Design the fixed axle on which a drum with three microscope objectives turns, axis upright.

Heights count from the bearing face on top of the aluminium deck. The deck is 10 mm thick there, with an 8 mm bore and, from below, a counterbore 12.5 mm wide and 2.5 mm deep. Only 4 mm are free beneath it. Above the face stand two ball bearings with a spacer, 11 mm together, bore 8 mm; then a loose sleeve 22 mm high. A wave washer on the sleeve gives the right preload, 25 N, when it is 0.6 mm high. A collar 3 mm thick with a 6.1 mm bore closes the stack, under an M6 locknut 7 mm high.

The inner rings must slide, for the preload to reach them. Someone fitting an objective may push it sideways with 20 N, 69 mm up. Air is at 37 °C and very damp. 300 a year.

The bearing seat, press seat and thread must share one axis, so all are turned in one chucking from stainless 303.

A head 12 mm across and 2.5 mm thick sits flush in the deck's counterbore. Above it the shank is 8.04 mm across and is pressed into the 8 mm bore. It then narrows to 7.99 mm, on which the inner rings slide.

The stack below the collar is 11 + 22 + 0.6 = 33.6 mm, so a shoulder stands at exactly that height. The nut draws the collar onto it, and the washer's preload then doesn't depend on how hard the nut is turned. The M6 thread follows a 2 mm undercut, and the end stands 45 mm above the deck's face, 1.4 mm past the nut.

The sideways push makes 20 x 69 = 1,380 N mm at the deck. On the 8 mm shank, with a section modulus of 50 mm³, that is 28 MPa, which 303 carries easily.

CAD program (build123d, mm):

```python
"""Turret spindle. z runs up its axis from the deck's underside, so the bearing face, from which the brief's heights count, is at z = 10."""

import math
from build123d import *

DECK_Z = (153, 161)
DISC_Z = (163, 193)
RACE_W, RACE_GAP, SLEEVE_H, WAVE_H, COLLAR_H = 5, 1, 22, 0.6, 3  # the turret's stack: two bearings and their spacer, sleeve, wave washer, collar
RACE_TOP = DISC_Z[0] + 2 * RACE_W + RACE_GAP
COLLAR_Z = RACE_TOP + SLEEVE_H + WAVE_H


def outline(*corners):
    """A closed sketch through corners (a, b), or (a, b, radius) where one is rounded."""
    with BuildSketch() as sketch:
        with BuildLine():
            ends = []
            for k, corner in enumerate(corners):
                here, before, after = (Vector(c[0], c[1]) for c in (corner, corners[k - 1], corners[(k + 1) % len(corners)]))
                radius = corner[2] if len(corner) > 2 else 0
                back, ahead = (before - here).normalized(), (after - here).normalized()
                half = math.acos(max(back.dot(ahead), -1)) / 2
                ends.append((here + back * radius / math.tan(half), here + ahead * radius / math.tan(half)))
                if radius:
                    ThreePointArc(ends[-1][0], here + (back + ahead).normalized() * radius * (1 / math.sin(half) - 1), ends[-1][1])
            for (_, start), (end, _) in zip(ends, ends[1:] + ends[:1]):
                if (end - start).length > 1e-6:
                    Line(start, end)
        make_face()
    return sketch.sketch


def turned(*profile):
    """Revolves a profile of (radius, z) about z."""
    revolve(Plane.XZ * outline(*profile), Axis.Z)


shoulder = COLLAR_Z - DECK_Z[0]
end = shoulder + COLLAR_H + 8.4
with BuildPart() as spindle:  # pressed into the deck; the inner rings slide on it; M6 at the top
    turned((0, 0), (6, 0), (6, 2.5), (4.02, 2.5), (4.02, 9), (3.995, 10), (3.995, shoulder - 0.3), (3.7, shoulder), (2.3, shoulder), (2.3, shoulder + 2),
           (3, shoulder + 2.7), (3, end - 0.7), (2.3, end), (0, end))

result = spindle.part
```
